The brush roller of a robot vacuum is driven at one end. The other end needs a bearing support that the customer can pull off to clear hair. Datum: the roller's axis at its end face.
- A steel pin of 3 mm stands out 3 mm from the roller's end.
- A bronze bush is given: 3.05 bore, 6 outside, 2.5 mm long.
- The housing has a seat that is open below: a half circle of 31.2 mm diameter about the axis, then almost upright sides, 31.6 mm apart at the bottom. A cover closes it 13 mm below the axis.
- From the roller's end to a retaining rib there are 5 mm. The rib is 10 mm wide and ends 2 mm below the axis.
- Speed 1,300 rpm; a jammed bristle loads the bush with up to 9 N.
- Dust, hair and some damp.
- One for each robot, 60,000 a year.

Damp and daily handling suit acetal: it hardly swells, so the cap keeps sliding in and out of its seat. It is injection moulded, with the gate in the middle of its back, where its stub clears the retaining rib.

The outline is the seat's own with 0.1 mm of play: round above to centre the roller, straight-sided below so that the cap cannot turn. The sides spread slightly toward the bottom, which lets it enter easily from below.

The cap is 4.2 mm thick, which leaves 0.7 mm of end play before the pin's end touches it. A solid disc of that thickness would sink round the bush, so its roller side is hollowed to a 1.6 mm web with a 1.6 mm rim (1.45 mm along the flat bottom) and a 9.4 mm hub.

The bush is pressed 0.04 mm tight into the hub. Behind it a 4 mm relief, 0.4 mm deep, gives the pin's end room. At 9 N the bush sees 9 / (3 × 2.5) = 1.2 MPa.

The part in build123d (millimetres):

```python
"""Bearing cap. The origin is on the roller's axis at the cap's back; y is up, and z runs toward the roller, whose end face is at z = 4.6 when the cap is in the middle of its play."""

from build123d import *

WALL = 2.0
DRAFT = 0.6
PRESS = 0.04
LEAD_IN = 0.4  # chamfer of bores and pilots
ROLLER = (27, 20)
ROLLER_X = (-84, 70)
GUARD_Z = 5
HOUSING_Z = GUARD_Z + WALL


def disc(at, d):
    return Face(Wire.make_circle(d / 2, Plane((*at, 0))))


def discs(spots, d):
    return [disc(at, d) for at in spots]


def outline(*corners):
    """A polygon; a third number rounds its corner."""
    turn = sum(a[0] * b[1] - a[1] * b[0] for a, b in zip(corners, corners[1:] + corners[:1]))
    face = Face(Wire.make_polygon([c[:2] for c in corners[:: 1 if turn > 0 else -1]]))
    for x, y, r in (c for c in corners if len(c) > 2 and c[2]):
        face = face.fillet_2d(r, [face.vertices().sort_by_distance((x, y, 0))[0]])
    return face


def box(x0, x1, y0, y1, r=0):
    return outline((x0, y0, r), (x1, y0, r), (x1, y1, r), (x0, y1, r))


def faces_of(sketch):
    return [f for s in sketch for f in faces_of(s)] if isinstance(sketch, list) else list(sketch.faces())


def ring(outer, *inner):
    return outer.cut(*inner)


PLANES = {"z": (Plane.XY, 1), "x": (Plane.YZ, 1), "y": (Plane.XZ, -1)}  # sketches are (x, y), (y, z) and (x, z)


def prisms(sketch, start, end, lean=DRAFT, along="z"):
    """The sketch extruded from one level to another; it narrows toward the end by the draft."""
    plane, sign = PLANES[along]
    base, solids = plane.offset(sign * start), []
    way = base.z_dir * sign * (end - start)
    for face in faces_of(sketch):
        solid = Solid.extrude(base.location * face, way)
        sides = [f for f in solid.faces() if abs(f.normal_at().dot(base.z_dir)) < 0.01]
        solids.append(solid.draft(sides, Plane(base.origin, z_dir=way), lean) if lean else solid)
    return solids


def pad(sketch, start, end, lean=DRAFT, along="z"):
    add(prisms(sketch, start, end, lean, along))


def pocket(sketch, start, end, lean=DRAFT, along="z"):
    add(prisms(sketch, start, end, lean, along), mode=Mode.SUBTRACT)


def lead_in(spots, d, mouth, way, along="z", size=LEAD_IN):
    """Chamfers the mouths of bores that run on from there, up (1) or down (-1) their axis."""
    pocket(discs(spots, d + 2 * size), mouth, mouth + way * (size + 0.1), 45, along)


CAP_X = (ROLLER_X[0] - 4.6, ROLLER_X[0] - 0.4)


def cap_face(grow=0):
    r, low = 15.5 + grow, HOUSING_Z - ROLLER[1] + 0.15 - 2 * max(grow, 0)
    return (disc((0, 0), 2 * r) & box(-20, 20, 0, 20)) + outline((-r, 0), (-r - 0.2, low), (r + 0.2, low), (r, 0))


with BuildPart() as p:
    pad(cap_face(), 0, CAP_X[1] - CAP_X[0])
    pocket(ring(cap_face(-1.6) & box(-20, 20, -11.4, 20), disc((0, 0), 9.4)), CAP_X[1] - CAP_X[0], 1.6, 2)
    pocket(disc((0, 0), 6 - PRESS), CAP_X[1] - CAP_X[0], CAP_X[1] - CAP_X[0] - 2.5, 0)
    pocket(disc((0, 0), 4), CAP_X[1] - CAP_X[0] - 2.5, CAP_X[1] - CAP_X[0] - 2.9, 0)
    lead_in([(0, 0)], 6 - PRESS, CAP_X[1] - CAP_X[0], -1)

result = p.part
```
